This link joins a welding robot's shoulder joint J2 to its elbow joint J3, on one side of the machine. Datum: J2's axis at its reducer seat; "out" is away from the machine. Sizes in mm.

- J2: 140 pilot, nine M10 bolts on 88, fitted from outside. The reducer's case, 183 across, lies inward; the turret begins 50 in.
- J3: parallel, 620 up, seat 8 further in. 94 pilot, nine M8 on 70, case 133 across.
- Stops: a tooth on each case, 19 and 17 wide, runs on a 166 and a 119 circle and reaches 19.5 out past its seat. It is caught by rubber buffers 3° past J2 −70°/+100° and J3 ±80°. At 0° the arm stands upright, and J2's plus leans it forward. Each tooth is 24° long; at 0° its middle is 11.25° to the rear of straight down at J2, and of straight up at J3.
- Cable conduits with M32 fittings enter from outside, 125 and 500 up, each through a cover plate of 68 × 84 on four M4 screws, 56 × 72 apart, and the cables run on inside. Another conduit is clipped outside, 235 and 405 up.
- Peak torque: 1500 N m at J2, 612 at J3.
- Both reducers hold grease: an O-ring inside the bolts seals each seat, and a port in its middle, with an M10 × 1 plug, is for filling. An M4 screw inside earths the arm.
- Spatter, splashes. 400 a year.

J2 swings this piece, so it should be light, and cables must pass inside. Both point to a hollow box. I cast it in A356 aluminium in sand round cores, with 8 mm walls.

The box is 60 mm thick and narrows to 101 mm at the waist. Its section modulus there is about 54,000 mm³, so 1500 N m gives 28 MPa, which is low for this alloy.

Each end is a round hub, 198 and 148 mm across, cupped over its reducer so that the case is shielded. The seats face the same way and are bored in one set-up, which keeps the axes parallel. The bolts sit in shallow recesses outside, through 29 and 26 mm of metal.

An arc groove in each cup, 25 mm deep, takes the stop tooth and holds the buffers at its ends. The load goes straight into the hub, up to 18 kN at J2's peak torque. So the hollow stops 87 mm above J2's axis and 66 mm below J3's, which leaves 8.4 and 8.7 mm of metal to the grooves' ends. A hollow 4 mm longer at J2 and 3 mm longer at J3 would leave only 4.4 and 5.7 mm, just where the buffers press.

Two windows of 46 × 60 mm, with flat lands round them, let the conduits in. The arm bows outward between the hubs.

The part in CadQuery (millimetres):

```python
"""Lower arm. The origin lies on J2's axis, 155 inward of its reducer seat; -x is out, +y to the rear, +z up."""

import math
import cadquery as cq

ARM_LENGTH = 620  # J2 to J3
RANGE = {2: (-70, 100), 3: (-80, 80)}
OVERTRAVEL = 3  # degrees from the ends of J2 and J3 to their buffers
STOCK = 3
LEAD = 0.5
PITCH = {4: 0.7}
CLEAR = {8: 9, 10: 11}
CORD, CORD_GROOVE, CORD_DEPTH = 2.5, 3.3, 1.9  # O-rings in face grooves
BUFFER_T = 25  # all stop buffers are cut from one polyurethane sheet
RV_60N = {"out_d": 140, "far": 50, "out_pcd": 88, "out_n": 9, "out_m": 10}  # J2, cycloidal
RV_25N = {"out_d": 94, "far": 42, "out_pcd": 70, "out_n": 9, "out_m": 8}  # J3, cycloidal
SEAM = -105  # x of the seams between lower arm, turret and elbow
HUB_R = (99, 74)  # at J2, at J3
WAIST_R, BOW_R, BOW_X, BOW_Z, ARM_T, CROWN, ARM_WALL, ARM_EDGE = 1300, 1900, -223, 270, 60, 6, 8, 7
RECESS = {2: (122, -184), 3: (96, -173)}  # the bolt rings lie open in these: diameter, floor
CUP_D, CUP_PILOT = {2: 187, 3: 138}, 5  # the hubs cover the reducers
ORING = {2: 65, 3: 50}  # bores of the carriers' O-rings, which lie inside the bolt rings
ARM_HOLLOW, ARM_WINDOW = (87, 554), (46, 60, 12)  # the hollow's ends, a full wall clear of the stop grooves, and its two windows
PORTS = ((125, -221), (500, -215))  # the conduits go in here: height and seat
PORT_COVER, PORT_SCREWS = (68, 84, 7), (56, 72)  # a cover closes each window, and carries the conduit's elbow
CLIP_PAD, CLIP_PADS = (48, 24), ((235, -226), (405, -222))  # their size; height and seat
STOP = {2: (-78.75, 166, 20, 42), 3: (78.75, 119, 18, 38)}  # the tooth's angle; the groove's circle and width; a buffer's arc
TOOTH_HALF = 12
BOND_Z, BOND_X = 484, -163  # the arm's earth screw, behind the upper window
PORT_THREAD = 14

WAIST_Z = ((WAIST_R + HUB_R[0]) ** 2 - (WAIST_R + HUB_R[1]) ** 2 + ARM_LENGTH ** 2) / (2 * ARM_LENGTH)
WAIST_Y = math.sqrt((WAIST_R + HUB_R[0]) ** 2 - WAIST_Z ** 2)


def on_x(x, y=0, z=0):
    return cq.Workplane("YZ", origin=(x, y, z))


def polar(r, angle):
    return r * math.cos(math.radians(angle)), r * math.sin(math.radians(angle))


def slab(w, h, r):
    """A rectangle with round corners."""
    return cq.Sketch().rect(w, h).vertices().fillet(r)


def arc_slot(plane, pcd, w, start, end):
    """A round-ended slot along an arc."""
    r, middle = pcd / 2, (start + end) / 2
    (y1, z1), (y2, z2) = polar(r, start), polar(r, end)
    (dy1, dz1), (dy2, dz2) = polar(w / 2, start - 90), polar(w / 2, end + 90)
    return (
        plane.moveTo(*polar(r + w / 2, start))
        .threePointArc(polar(r + w / 2, middle), polar(r + w / 2, end))
        .threePointArc((y2 + dy2, z2 + dz2), polar(r - w / 2, end))
        .threePointArc(polar(r - w / 2, middle), polar(r - w / 2, start))
        .threePointArc((y1 + dy1, z1 + dz1), polar(r + w / 2, start))
        .close()
    )


def tapped_hole(d, depth, x, y, z):
    """A blind thread and its pilot drilling, going in along +x."""
    core, deep = d - PITCH[d], depth + 3 * PITCH[d]
    tip = deep + core / 2 * math.tan(math.radians(20))
    return (
        cq.Workplane("XY", origin=(x, y, z))
        .polyline([(0, 0), (0, d / 2), (depth, d / 2), (depth, core / 2), (deep, core / 2), (tip, 0)])
        .close()
        .revolve(360, (0, 0), (1, 0))
    )


def arm_side_view():
    """Two hubs, joined by hollow arcs that touch both."""
    (y2, z2), (y3, z3) = (
        (WAIST_Y * r / (WAIST_R + r), z + (WAIST_Z - z) * r / (WAIST_R + r))
        for r, z in zip(HUB_R, (0, ARM_LENGTH))
    )
    return (
        on_x(BOW_X - 10)
        .moveTo(-y2, z2)
        .threePointArc((0, -HUB_R[0]), (y2, z2))
        .threePointArc((WAIST_Y - WAIST_R, WAIST_Z), (y3, z3))
        .threePointArc((0, ARM_LENGTH + HUB_R[1]), (-y3, z3))
        .threePointArc((WAIST_R - WAIST_Y, WAIST_Z), (-y2, z2))
        .close()
    )


def lower_arm_outside():
    inner, half, axis_x = BOW_X + ARM_T, HUB_R[0] + 6, BOW_X + BOW_R
    arm = (
        cq.Workplane("XY", origin=(0, 0, BOW_Z))
        .moveTo(BOW_X + CROWN, -half)
        .threePointArc((BOW_X, 0), (BOW_X + CROWN, half))
        .lineTo(inner - CROWN, half)
        .threePointArc((inner, 0), (inner - CROWN, -half))
        .close()
        .revolve(30, (axis_x, 0), (axis_x, 1))
        .rotate((axis_x, 0, BOW_Z), (axis_x, 1, BOW_Z), -14)
    )
    arm = arm.intersect(arm_side_view().extrude(160))
    arm = arm.faces("not %CYLINDER").edges().fillet(ARM_EDGE)
    for r, z, length in zip(HUB_R, (0, ARM_LENGTH), (64, 50)):
        arm = arm.union(on_x(SEAM - 1 + STOCK, 0, z).circle(r).extrude(-length))
    for z, x in CLIP_PADS:
        arm = arm.union(on_x(x - 2, 8, z).slot2D(*CLIP_PAD).extrude(12))
    w, h = PORT_COVER[0] / 2 + 1, PORT_COVER[1] / 2 + 1
    land = (
        cq.Sketch()
        .polygon([(0, -h - 1), (w, -h), (w, h), (0, h + 1), (-w, h), (-w, -h), (0, -h - 1)])
        .vertices("<X or >X")
        .fillet(8)
        .reset()
        .vertices("<Y or >Y")
        .fillet(100)
        .reset()
    )
    for z, x in PORTS:
        arm = arm.union(on_x(x - 2, 0, z).placeSketch(land).extrude(20))
    return arm


def arm_half_width(z):
    return WAIST_Y - math.sqrt(WAIST_R ** 2 - (z - WAIST_Z) ** 2)


def arm_hollow(z):
    """The section of the lower arm's hollow at a height."""
    x = BOW_X + ARM_T / 2 + (z - BOW_Z) ** 2 / (2 * BOW_R)
    section = slab(ARM_T - 2 * ARM_WALL, 2 * (arm_half_width(z) - ARM_WALL), 8)
    return section.moved(cq.Location(cq.Vector(x, 0, z)))


def lower_arm_core():
    low, high = ARM_HOLLOW
    core = (
        cq.Workplane("XY")
        .placeSketch(*[arm_hollow(low + (high - low) * k / 4) for k in range(5)])
        .loft()
        .faces("|Z")
        .edges()
        .fillet(4)
    )
    for z, x in PORTS:
        core = core.cut(on_x(x, 0, z).placeSketch(slab(*PORT_COVER)).extrude(15))
        core = core.union(on_x(x - 40, 0, z).placeSketch(slab(*ARM_WINDOW)).extrude(70))
    return core.cut(on_x(BOND_X - STOCK, 0, BOND_Z).circle(6).extrude(20))


def machine_hub(arm, axis, z, reducer, turn):
    """The machining of one hub. turn: the way the stop dog runs in the hub as the axis counts up."""
    rim, seat, (recess, floor), r = SEAM - 1, SEAM - reducer["far"], RECESS[axis], HUB_R[axis - 2]
    arm = arm.cut(on_x(rim, 0, z).circle(r + 1).extrude(3 * STOCK))

    # cup and carrier seat
    cup_r, out_r, step = CUP_D[axis] / 2, reducer["out_d"] / 2, seat + CUP_PILOT
    cup = (
        cq.Workplane("XY", origin=(0, 0, z))
        .polyline([
            (rim, 0), (rim, cup_r + 1), (rim - 1, cup_r), (step, cup_r),
            (step, out_r + LEAD), (step - LEAD, out_r), (seat, out_r), (seat, 0),
        ])
        .close()
        .revolve(360, (0, 0), (1, 0))
    )
    arm = arm.cut(cup)

    # bolt recess
    arm = arm.cut(on_x(floor, 0, z).circle(recess / 2).extrude(-32))

    # O-ring groove
    pcd = ORING[axis] + CORD
    arm = arm.cut(
        on_x(seat, 0, z).circle((pcd + CORD_GROOVE) / 2).circle((pcd - CORD_GROOVE) / 2).extrude(-CORD_DEPTH)
    )

    # stop groove
    at, stop_pcd, groove, arc = STOP[axis]
    spare = OVERTRAVEL + TOOTH_HALF + arc
    low, high = sorted(at + turn * end for end in RANGE[axis])
    arm = arm.cut(
        arc_slot(on_x(step, 0, z), stop_pcd, groove, low - spare, high + spare).extrude(-BUFFER_T)
    )

    # carrier bolts
    arm = arm.cut(
        on_x(floor, 0, z)
        .polarArray(reducer["out_pcd"] / 2, 0, 360, reducer["out_n"])
        .circle(CLEAR[reducer["out_m"]] / 2)
        .extrude(seat - floor)
    )

    # grease port, DIN 908 M10 x 1
    arm = arm.cut(on_x(floor, 0, z).circle(10 / 2).extrude(PORT_THREAD))
    arm = arm.cut(on_x(floor, 0, z).circle(9 / 2).extrude(seat - floor))

    # zero notch
    return arm.cut(on_x(rim, -(r + 2), z).circle(10 / 2).extrude(-7))


arm = lower_arm_outside().cut(lower_arm_core())
arm = machine_hub(arm, 2, 0, RV_60N, -1)
arm = machine_hub(arm, 3, ARM_LENGTH, RV_25N, 1)

# clip pads
for z, x in CLIP_PADS:
    arm = arm.cut(on_x(x, 8, z).placeSketch(slab(56, 34, 8)).extrude(-3 * STOCK))

# port cover lands
for z, x in PORTS:
    land = slab(PORT_COVER[0] + 10, PORT_COVER[1] + 10, 11)
    arm = arm.cut(on_x(x, 0, z).placeSketch(land).extrude(-3 * STOCK))

# earth seat
arm = arm.cut(on_x(BOND_X, 0, BOND_Z).circle(16 / 2).extrude(-5))

# port cover screws
w, h = PORT_SCREWS
for z, x in PORTS:
    for v in (-h / 2, h / 2):
        for u in (-w / 2, w / 2):
            arm = arm.cut(tapped_hole(4, 10, x, u, z + v))

# earth screw
arm = arm.cut(tapped_hole(4, 7, BOND_X, 0, BOND_Z))

# clip screws
for z, x in CLIP_PADS:
    arm = arm.cut(on_x(x, 0, z).circle(6 / 2).extrude(13))

result = arm
```
